When a breaker pole opens under load, an arc burns from its fixed contact. This part takes over the arc's foot and leads it away under a stack of steel plates. Datum: the contact's edge on the plates' side, with z 0 on the copper strap that carries the contact; millimetres.

- Contact: silver-based, 8 wide, 2 high. The moving contact's arm closes over its edge and must touch nothing else.
- Strap: flat, 20 wide, running on under the plates.
- The lowest plate lies at z 5. Its notch ends at y 5.2 and the plate at y 15.2.
- The chute's side walls are 18 apart; its back wall stands at y 17.7.
- Faults reach 25 kA for a moment.
- Three to a breaker, 60,000 a year.

An arc left on the contact would burn away its silver, so its foot needs a nearby surface that it can move to. Steel serves: it melts far above copper, and being magnetic it draws the arc. The piece is blanked from 1.5 mm strip in one stroke and nickel plated, and its flat underside is brazed to the strap.

It begins 0.5 mm from the contact and has the same width there, 8 mm, so that the arc has only a short step to make. Within 5.3 mm it widens to 14 mm, which gives the foot room to spread and still leaves 2 mm to each side wall.

At 1.5 mm thick it lies 0.5 mm below the contact's face, so the closing arm meets only the contact. It is 16 mm long and reaches just past the back of the plates. The foot can thus travel under their closed part, where the arc is split. The corners are rounded to 1 mm.

CAD program (build123d, mm):

```python
"""Arc runner. Takes the arc's foot off the fixed contact and leads it under the plates.

Here y 0 is the runner's own edge, which lies 0.5 mm from the contact's edge, toward the plates.
"""

from build123d import *

SIDES = (-1, 1)
FIXED_CONTACT_W = 8
RUNNER_W = 14
RUNNER_L = 16
PLATE_T = 1.5


def outline(points):
    """A face inside corner points, rounded where a point has a radius."""
    corners = [p[:2] for p in points]
    if sum(a[0] * b[1] - a[1] * b[0] for a, b in zip(corners, corners[1:] + corners[:1])) < 0:
        corners.reverse()
    with BuildSketch() as sketch:
        Polygon(*corners, align=None)
        for u, v, radius in (p for p in points if len(p) == 3):
            fillet(sketch.vertices().sort_by_distance((u, v, 0))[0], radius)
    return sketch.sketch


RUNNER_OUTLINE = [(s * w / 2, y, 1) for s in SIDES for w, y in [(FIXED_CONTACT_W, 0), (RUNNER_W, RUNNER_L / 3), (RUNNER_W, RUNNER_L)][::s]]

with BuildPart() as runner:
    extrude(outline(RUNNER_OUTLINE), PLATE_T)

result = runner.part
```
